A plug-in meter has upright blades, 19 x 2.4 mm, and we need the contact that grips one. Datum: the top of the copper strap it stands on, at the M5 clamping screw's axis.

The blade comes straight down on that axis and stops 8.2 above the datum. The screw rises from below to 6.4. It threads into a steel nut plate, 9 x 16 x 5, which lies on your part's base and must be kept from turning. A moulded slot, 13.7 wide and 1.5 high, locates the base.

It carries 100 A at no more than 3.5 A/mm2. It holds a clean blade with 20 N or more, and takes up to 110 N as the blade is pushed in. The blade may stay in for years before the meter is changed. Quantity: 200,000 a year.

Spring and conductor are one piece: 0.8 mm phosphor bronze of a low-tin, well-conducting grade in spring temper. It is stamped and folded from strip that is already tinned, since plating would not reach between the closed leaves.

It is a U, 13.4 wide and 24 high, whose legs fold back inward into two leaves 0.2 apart. The folds form a funnel for the blade, which then moves each leaf 1.1 mm. The estimated 56 N a side gives 2 x 56 x 0.3 = 34 N of hold, still to be tested.

At 19 mm long, the two legs have 30.4 mm2, or 3.3 A/mm2. The leaves end 10 mm up, so the blade, which reaches 8.2, passes right through them, while nut and screw stay clear below. The legs are 11.8 apart inside, too close for the 16 mm nut plate to turn. All bends have an inside radius of at least twice the thickness.

The part in CadQuery (millimetres):

```python
"""Jaw. The blade wedges each leaf 1.1 aside, and each presses back with 56 N."""

from math import radians, sin, tan
import cadquery as cq

BLADE_W = 19
JAW_W, JAW_H, JAW_T, JAW_R, JAW_GAP, JAW_LEAD = 13.4, 24, 0.8, 1.6, 0.2, 28
LEAF_END, LEAF_R = 10, 3
CLEARANCE = 0.5
JAW_SCREW = (5, 0.8, 16)
JAW_HOLE = JAW_SCREW[0] + CLEARANCE


def both_sides(half):
    return [(-x, z) for x, z in reversed(half)] + half


def strip(points, radii, thickness):
    """Section of a bent strip, from the corners of its middle line and its inside radii.

    The line turns left at every corner.
    """
    points = [cq.Vector(*p) for p in points]
    bends = []
    for before, corner, after, r in zip(points, points[1:], points[2:], radii):
        u, v = (before - corner).normalized(), (after - corner).normalized()
        inward, half_angle = (u + v).normalized(), u.getAngle(v) / 2
        middle = r + thickness / 2
        centre = corner + inward * (middle / sin(half_angle))
        start = corner + u * (middle / tan(half_angle))
        end = corner + v * (middle / tan(half_angle))
        spokes = [(start - centre).normalized(), -inward, (end - centre).normalized()]
        bends.append((centre, r, spokes))

    first = bends[0][2][0] * (thickness / 2)
    last = bends[-1][2][2] * (thickness / 2)

    # Along the outside of the bends, and back along the inside
    p = points[0] + first
    section = cq.Workplane("XZ").moveTo(p.x, p.y)
    for centre, r, spokes in bends:
        a, b, c = [centre + s * (r + thickness) for s in spokes]
        section = section.lineTo(a.x, a.y).threePointArc(b, c)
    for p in (points[-1] + last, points[-1] - last):
        section = section.lineTo(p.x, p.y)
    for centre, r, spokes in reversed(bends):
        a, b, c = [centre + s * r for s in reversed(spokes)]
        section = section.lineTo(a.x, a.y).threePointArc(b, c)
    p = points[0] - first
    return section.lineTo(p.x, p.y).close()


def jaw_line():
    """Middle line and inside radii: base, two legs, and from each a leaf folded back inward."""
    leg, leaf = (JAW_W - JAW_T) / 2, (JAW_GAP + JAW_T) / 2
    peak = JAW_H - JAW_R - JAW_T + (JAW_R + JAW_T / 2) / tan(radians(JAW_LEAD / 2))
    half = [(leg, JAW_T / 2), (leg, peak), (leaf, peak - (leg - leaf) / tan(radians(JAW_LEAD))), (leaf, LEAF_END)]
    return both_sides(half), [LEAF_R, *[JAW_R] * 4, LEAF_R]


jaw = (
    strip(*jaw_line(), JAW_T)
    .extrude(BLADE_W / 2, both=True)
    .cut(cq.Workplane("XY").circle(JAW_HOLE / 2).extrude(JAW_T))
)

result = jaw
```
